- Carries the contents of a battery box that rolls on casters ahead of a coupling, and closes the box behind and below.
- Heights are from the ground, distances forwards from the tray's rear face, widths from the middle.
- Battery: 482 × 163 × 102 mm, 15 kg, centred 87 mm forwards on 4 mm of foam. Two straps hold it, 80 mm apart, with M4 screws at ±256 mm.
- Two casters, 68 mm high overall, at ±255 mm and 213 mm forwards. Their top plates are 45 mm wide, with M4 holes 35 × 26 mm apart. They swivel, and their 42 mm wheels trail the pivot by 15 mm.
- The lid's inner face is 148 mm high. Its three hinges are at −150, 0 and 150 mm on the rear wall, where the battery needs a smooth face. Each has two M4 holes 22 mm apart, 118.5 mm high.
- Coupling pins of 8 mm pass forwards at ±275 mm, 84 mm high.
- The front panel is 2 mm thick, with its outer face 237 mm forwards. It is recessed 10 mm in its middle, over a flat 224 mm wide with sides sloped at 30°.
- Switchgear and a circuit board need a place ahead of the battery. The switchgear is four modules with two M4 holes each, 50, 50, 80 and 44 mm apart; the board has four M3 holes, 102 × 34 mm apart.
- 300 a year.

Battery and casters want different heights. On a floor level with the casters' tops the pack would reach 176 mm, far above the lid's 148. So the tray has a low floor, 36 mm above the ground, then a step up to a shelf at 68 mm with the casters below and the electrics on top. The pack then ends at 144 mm.

One sheet of 2 mm DC01 with three parallel bends gives rear wall, floor, step and shelf, with no seam under the battery. It is 560 mm wide, which covers the casters' top plates, whose outer edges are at 277.5 mm. A wheel that swings outwards reaches 255 + 15 + 21 = 291 mm, 11 mm beyond the tray.

Threads come from self-clinching nuts in 5.4 mm holes: eight for the casters, eight for switchgear and four for the battery's straps. The circuit board stands on four M3 standoffs, clinched into 4.2 mm holes. The hinges sit on flush studs, so nothing stands out towards the pack. Notches in the rear wall let the coupling pins through, and the shelf's front edge follows the recessed panel.

CAD program (CadQuery, mm):

```python
"""Tray. The ground is z = 0 and the middle x = 0; the rear face lies at y = -258, and forwards is -y."""

from math import radians, tan
import cadquery as cq

SHEET, BEND_R = 2, 2
EDGE_BREAK = 0.3  # on the sheet's cut edges, which are brushed; round holes stay as cut
BOX_W, BOX_BACK, BOX_FRONT, BOX_BOTTOM, BOX_TOP = 560, -258, -495, 36, 150
STEP_Y = -432
SHELF_Z = 68
RECESS, RECESS_HALF, CHEEK_ANGLE = 10, 112, 30
SHELF_TOP = SHELF_Z + SHEET
PANEL_Y = BOX_FRONT + RECESS
CHEEK_HALF = RECESS_HALF + RECESS / tan(radians(CHEEK_ANGLE))
HALF = SHEET / 2
TRAY_TOP = BOX_TOP - SHEET - 1
CHEEK_SHIFT = HALF * tan(radians(CHEEK_ANGLE / 2))
FRONT_RIGHT = [(RECESS_HALF + CHEEK_SHIFT, PANEL_Y + HALF), (CHEEK_HALF + CHEEK_SHIFT, BOX_FRONT + HALF)]
CASTER_X = 255
CASTER_Y = -471
CASTER_HOLES = (35, 26)
HINGE_X = (150, 0, -150)
HINGE_Z = 132.5
HINGE_STUD_PITCH = 22
HINGE_STUD_DROP = 14
HITCH_Z = 84
HITCH_D = 8
HITCH_BEND_X = 275
HITCH_NOTCH_X, HITCH_NOTCH_W = HITCH_BEND_X - HITCH_D / 2 - 0.5, HITCH_D + 0.6
BATTERY, BATTERY_AT = (482, 163, 102), (0, -345)  # 13 x 12 cells 21700 of 5 Ah stand in 8 staggered rows of 20 at 22.5 pitch, under their BMS
STRAP_PITCH = 80
STRAP_FOOT = 20
STRAP_GAP = 2
STRAP_SCREW = BATTERY[0] / 2 + STRAP_GAP + STRAP_FOOT - 7
FUSE_AT, FUSE_PITCH, CONTACTOR_AT, CONTACTOR_PITCH, CONVERTER_AT, CONVERTER_PITCH = (-195, -460), 50, (-132, -456), 50, (-20, -448), 80
RESISTOR_AT = (68, -442)
RESISTOR_PITCH = 44
BOARD_AT = (166, -459)
BOARD_HOLES = (102, 34)
CLINCH_HOLE_D = 5.4
STANDOFF_HOLE_D = 4.2
HINGE_STUD_D = 4


def grid(centre, pitch):
    """The four corners of a hole pattern."""
    return [(centre[0] + u * pitch[0] / 2, centre[1] + v * pitch[1] / 2) for u in (1, -1) for v in (1, -1)]


def pair(centre, pitch):
    """Two holes side by side."""
    return [(centre[0] + u * pitch / 2, centre[1]) for u in (1, -1)]


CASTER_SCREWS = [p for s in (1, -1) for p in grid((s * CASTER_X, CASTER_Y), CASTER_HOLES)]
STRAP_SCREWS = grid(BATTERY_AT, (2 * STRAP_SCREW, STRAP_PITCH))
BOARD_SCREWS = grid(BOARD_AT, BOARD_HOLES)
SHELF_SCREWS = pair(FUSE_AT, FUSE_PITCH) + pair(CONTACTOR_AT, CONTACTOR_PITCH) + pair(CONVERTER_AT, CONVERTER_PITCH) + pair(RESISTOR_AT, RESISTOR_PITCH)
HINGE_STUDS = [p for x in HINGE_X for p in pair((x, HINGE_Z - HINGE_STUD_DROP), HINGE_STUD_PITCH)]


def cut_rim(edge):
    """Whether this is an edge between a face of the folded sheet and its cut rim, without those of its round holes."""
    if edge.IsClosed():
        return False
    if edge.geomType() != "LINE":
        return True
    across = abs(edge.Length() - SHEET) < 0.001
    bend_line = abs(edge.Length() - BOX_W) < 0.001 and edge.Center().z < TRAY_TOP - 0.001
    return not across and not bend_line


SHELF_NOTCH = [(x + CHEEK_SHIFT, y + HALF) for x, y in FRONT_RIGHT]

# the section of the sheet in y and z; a third number rounds that corner
TRAY_SECTION = [
    (BOX_BACK, TRAY_TOP),
    (BOX_BACK, BOX_BOTTOM, BEND_R + SHEET),
    (STEP_Y, BOX_BOTTOM, BEND_R + SHEET),
    (STEP_Y, SHELF_Z, BEND_R),
    (BOX_FRONT + SHEET, SHELF_Z),
    (BOX_FRONT + SHEET, SHELF_TOP),
    (STEP_Y + SHEET, SHELF_TOP, BEND_R + SHEET),
    (STEP_Y + SHEET, BOX_BOTTOM + SHEET, BEND_R),
    (BOX_BACK - SHEET, BOX_BOTTOM + SHEET, BEND_R),
    (BOX_BACK - SHEET, TRAY_TOP),
]

tray = (
    cq.Workplane("YZ", origin=(-BOX_W / 2, 0, 0))
    .polyline([p[:2] for p in TRAY_SECTION])
    .close()
    .extrude(BOX_W)
)
for y, z, r in (p for p in TRAY_SECTION if len(p) == 3):
    tray = tray.edges(cq.selectors.NearestToPointSelector((0, y, z))).fillet(r)

notch = SHELF_NOTCH + [(SHELF_NOTCH[1][0], BOX_FRONT)]
tray = tray.cut(
    cq.Workplane("XY", origin=(0, 0, SHELF_Z))
    .polyline(notch + [(-x, y) for x, y in reversed(notch)])
    .close()
    .extrude(SHEET)
)

for places, d in [(STRAP_SCREWS + CASTER_SCREWS + SHELF_SCREWS, CLINCH_HOLE_D), (BOARD_SCREWS, STANDOFF_HOLE_D)]:
    tray = tray.cut(
        cq.Workplane("XY", origin=(0, 0, BOX_BOTTOM))
        .pushPoints(places)
        .circle(d / 2)
        .extrude(SHELF_TOP - BOX_BOTTOM)
    )

back = cq.Workplane("XZ", origin=(0, BOX_BACK, 0))
tray = tray.cut(back.pushPoints(HINGE_STUDS).circle(HINGE_STUD_D / 2).extrude(SHEET))
# these notches keep the grips of the hitch pins level
tray = tray.cut(
    cq.Workplane("XZ", origin=(0, BOX_BACK, 0))
    .pushPoints(pair((0, HITCH_Z), BOX_W))
    .rect(BOX_W - 2 * HITCH_NOTCH_X, HITCH_NOTCH_W)
    .extrude(SHEET)
)

result = tray.edges().filter(cut_rim).chamfer(EDGE_BREAK)
```
